A robot's shoulder link turns on a gear below and is steadied from above by a 6005 ball bearing (25 x 47 x 12 mm). This part carries the bearing's inner ring on top of the link. Heights count from the link's machined face. The bearing lies from 16 to 28 mm. The link offers a 20 mm bore, an O-ring groove 24.2 mm across round its mouth, and six M4 threads on a 44 mm circle. Other screw heads leave a 70 mm circle free. The bridge that holds the bearing begins 11 mm up. The radial load reaches 5.4 kN at the bearing's middle, and the ring must not creep or climb. 500 a year are built.

The bearing has to run true with the link's bore, so seat, flange and pilot are turned in one chucking, from C45. The 19.99 mm pilot centres the part, and the 56 mm flange, 6 mm thick, covers the O-ring and takes six M4 screws.

A 31 mm neck lifts the bearing to its height and forms the shoulder under its inner ring. Where the neck leaves the flange, the load bends it with 5,400 x 16 = 86 N m, or 30 MPa, so stiffness and the bearing's bore set the diameters, not strength. The seat measures 25.01 mm for a light press fit. A circlip groove above it, 23.9 mm in diameter, keeps the ring from climbing.

The part in OpenSCAD (millimetres):

```openscad
// Journal.

$fn = 96;
eps = 0.01;

CLEAR = 4.5;  // M4

JOURNAL_Z = 214;
JOURNAL_PILOT = 20;
JOURNAL_FIT = 0.01;
JOURNAL_FLANGE = 56;
JOURNAL_FLANGE_T = 6;
JOURNAL_CIRCLE = 44;
UPPER_BEARING = [25, 32, 47, 12];  // 6005: bore, inner ring, outside, width
UPPER_BEARING_Z = 230;

// Revolves an outline of [diameter, z] about the z axis.
module turned(profile) {
    rotate_extrude()
        polygon([for (p = profile) [p[0] / 2, p[1]]]);
}

// Outside of the journal from its lower end up, as [diameter, z] above the link.
seat = UPPER_BEARING[0] + 0.01;
width = UPPER_BEARING[3];
z = UPPER_BEARING_Z - JOURNAL_Z;
pilot = JOURNAL_PILOT - JOURNAL_FIT;
groove = 23.9;  // DIN 471 for 25 mm

journal_profile = [
    [0, -5],
    [pilot - 1, -5],
    [pilot, -4.5],
    [pilot, 0],
    [JOURNAL_FLANGE, 0],
    [JOURNAL_FLANGE, JOURNAL_FLANGE_T],
    [31, JOURNAL_FLANGE_T],
    [31, z],
    [seat, z],
    [seat, z + width - 0.2],
    [groove, z + width - 0.2],
    [groove, z + width + 1.3],
    [seat, z + width + 1.3],
    [seat, z + width + 3],
    [seat - 1, z + width + 3.5],
    [0, z + width + 3.5]
];

module journal_flange_holes() {
    for (k = [0:5])
        rotate([0, 0, 60 * k])
            translate([JOURNAL_CIRCLE / 2, 0, -eps])
                cylinder(d = CLEAR, h = JOURNAL_FLANGE_T + 2 * eps);
}

difference() {
    turned(journal_profile);
    journal_flange_holes();
}
```
